A robot arm lowers a metal battery pack, 286 mm long, between two walls that are 314 mm apart, and may be 7 mm off to either end. One part on each wall has to lead the pack to the middle, leave it less than 1 mm of play at each end, and hold a bought M8 ball plunger, 16 mm long, that presses on the pack with up to 30 N. The plunger's axis lies 34 mm above the seated pack's underside; at that height the wall has a 10 mm hole for its tail and, 24 mm to each side, holes for M5 screws from outside. Packs change several times a day, in dust and without grease; 400 parts a year.

Metal slides on this part dry, several times a day, so it is acetal: slippery, tough and easy to tap.

Half the spare length is 14 mm. A block 13.5 mm thick leaves 0.5 mm at each end of the pack. Its upper 30 mm slope back by 8 mm, so a pack that comes up to 8.5 mm off still lands on the slope and slides in. The slope is steep, about 15° from upright, so the pack's own weight overcomes friction.

The block is 70 mm long and 80 mm high: room for the screws 48 mm apart, and a long face below the slope that keeps the pack upright.

It is sawn from 15 mm strip and milled to 13.5 mm, because strip isn't sold in that thickness and varies too much for a 0.5 mm gap. The slope is milled with the piece tilted. Two M5 threads and the plunger's M8 thread run right through. The plunger's tail stands 2.5 mm into the wall's hole, so it can be set from outside with a screwdriver.

The model, in build123d:

```python
"""Battery guide. z = 0 lies 206 mm below the seated pack's underside; the wall's inner face is at y = 0, and the pack on the -y side."""

import math
from build123d import *

DOWN = (Align.CENTER, Align.CENTER, Align.MAX)


def tan(a):
    return math.tan(math.radians(a))


def grid(xs, ys):
    return [(x, y) for x in xs for y in ys]


def both(v, about=0):
    return (about - v, about + v)


GUIDE_BLOCK, GUIDE_BLOCK_Z, DETENT_Z = (70, 13.5, 80), 208, 240
DETENT_D = 8
GUIDE_BLOCK_SCREWS = grid(both(24), (DETENT_Z,))


def shifted(points, x=0, y=0):
    return [(u + x, v + y) for u, v in points]


def rounded(points, r, grow=0):
    """A polygon with round corners; r is one radius, or one for each corner."""
    with BuildSketch() as sketch:
        Polygon(*points, align=None)
        for point, radius in zip(points, r if isinstance(r, list) else [r] * len(points)):
            if radius:
                fillet(sketch.vertices().sort_by_distance(point)[0], radius)
        if grow:
            offset(amount=grow)
    return sketch.sketch


def holes(points, d, plane, deep, sink=0, point=False):
    """Holes from a plane down into the part, with a 90 degree countersink or a drill's point."""
    with Locations(*[plane.location * Pos(*p) for p in points]):
        Cylinder(d / 2, deep, align=DOWN, mode=Mode.SUBTRACT)
        if sink:
            Cone(d / 2, sink / 2, (sink - d) / 2, align=DOWN, mode=Mode.SUBTRACT)
        if point:
            with Locations((0, 0, -deep)):
                Cone(0, d / 2, d / 2 / tan(70), align=DOWN, mode=Mode.SUBTRACT)


def flank(y):
    """Coordinates x and z at y, looking toward -y."""
    return Plane.XZ.offset(-y)


GUIDE_SECTION = shifted([(0, 0), (0, GUIDE_BLOCK[2]), (8 - GUIDE_BLOCK[1], GUIDE_BLOCK[2]), (-GUIDE_BLOCK[1], GUIDE_BLOCK[2] - 30), (-GUIDE_BLOCK[1], 0)], y=GUIDE_BLOCK_Z)

length, thick, _ = GUIDE_BLOCK
face = flank(-thick)
with BuildPart() as guide:
    extrude(Plane.YZ * rounded(GUIDE_SECTION, 0), length / 2, both=True)
    holes(GUIDE_BLOCK_SCREWS, 5, face, thick)
    holes([(0, DETENT_Z)], DETENT_D, face, thick)

result = guide.part
```
